Three identical gears in a row link the two axles of a toy loader and carry the drive to both. At 200,000 toys that makes 600,000 gears a year.

Each turns on a fixed 2 mm steel pin, between two flat walls 4.8 mm apart. Round the pin, each wall has a ring groove 0.5 mm deep, from 5.4 to 10.6 mm across.

All teeth are module 0.6, pressure angle 20°. The gear meshes with:
- its own twin, at 25.2 mm between centres;
- an axle gear of 32 teeth, at 22.2 mm;
- in the rear place, a pinion of 10 teeth, shifted outward by 0.4 module, at 15.84 mm. Under load it begins 2.05 mm from one wall and reaches past the other.

When a child forces the wheels, a clutch on the pinion lets go at up to 60 N mm. It turns at up to about 155 rpm, greased and closed in. Assemblers should not have to look which way up it goes.

The centre distances settle the tooth count: 25.2 / 0.6 = 42, and 42 with 32 teeth gives 22.2 mm.

At 60 N mm the pinion, with its pitch radius of 3 mm, pushes with 20 N. The teeth are 4.2 mm wide, but the pinion then covers only 2.45 mm of them. That is about 20 / (2.45 x 0.6 x 0.4) = 34 MPa at the root, which acetal carries for a moment. It also runs well on a steel pin, so no bush is needed; the bore is 2.08 mm.

The width leaves 0.3 mm to each wall. Both faces are sunk by 1.2 mm between hub and rim, which leaves a web of 1.8 mm, cools evenly and keeps the teeth round. The hub is 5.4 mm across and runs on the land inside the wall's groove.

The melt enters in the sunk web, close to the hub. What is left of the gate turns over the groove instead of scraping the wall. Since both walls have the groove and the gear is the same on both faces, it goes in either way up.

CAD program (CadQuery, mm):

```python
"""Idler."""

import cadquery as cq
from math import acos, cos, degrees, pi, radians, sin, tan


def polar(r, angle):
    return r * cos(radians(angle)), r * sin(radians(angle))


MODULE, BACKLASH = 0.6, 0.12
IDLER_T = 42
CASE_Y = -18
SPLIT_Y = -13.2
GAP = 0.3
GEAR_Y = (CASE_Y + GAP, SPLIT_Y - GAP)
GEAR_PIN_D = 2
PLAY = 0.08
WEB_SINK = 1.2
GEAR_HUB_D = 5.4


def side(y):
    return cq.Workplane("XZ", origin=(0, y, 0))


def teeth(count, y0, y1):
    """Involute teeth of 20 degrees, one of them on +x."""
    pitch = MODULE * count / 2
    base, root, tip = pitch * cos(radians(20)), pitch - 1.25 * MODULE, pitch + MODULE
    middle = (root + tip) / 2

    def involute(r):
        return tan(acos(base / r)) - acos(base / r)

    def half(r):
        return degrees((MODULE * pi / 2 - BACKLASH / 2) / (2 * pitch) + involute(pitch) - involute(r))

    step = 360 / count
    outline = side(y0).moveTo(*polar(root, -half(root)))
    for i in range(count):
        a = i * step
        outline = (
            outline
            .threePointArc(polar(middle, a - half(middle)), polar(tip, a - half(tip)))
            .threePointArc(polar(tip, a), polar(tip, a + half(tip)))
            .threePointArc(polar(middle, a + half(middle)), polar(root, a + half(root)))
            .threePointArc(polar(root, a + step / 2), polar(root, a + step - half(root)))
        )
    return outline.close().extrude(y0 - y1)


def web(r0, r1, y, depth):
    return side(y).circle(r1).circle(r0).extrude(-depth)


def plain_gear(count, bore, hub):
    y0, y1 = GEAR_Y
    gear = teeth(count, y0, y1)
    for y, way in zip(GEAR_Y, (1, -1)):
        gear = gear.cut(web(hub / 2, MODULE * count / 2 - 2.4, y, way * WEB_SINK))
    return gear.cut(side(y0).circle(bore / 2).extrude(y0 - y1))


result = plain_gear(IDLER_T, GEAR_PIN_D + PLAY, GEAR_HUB_D)
```
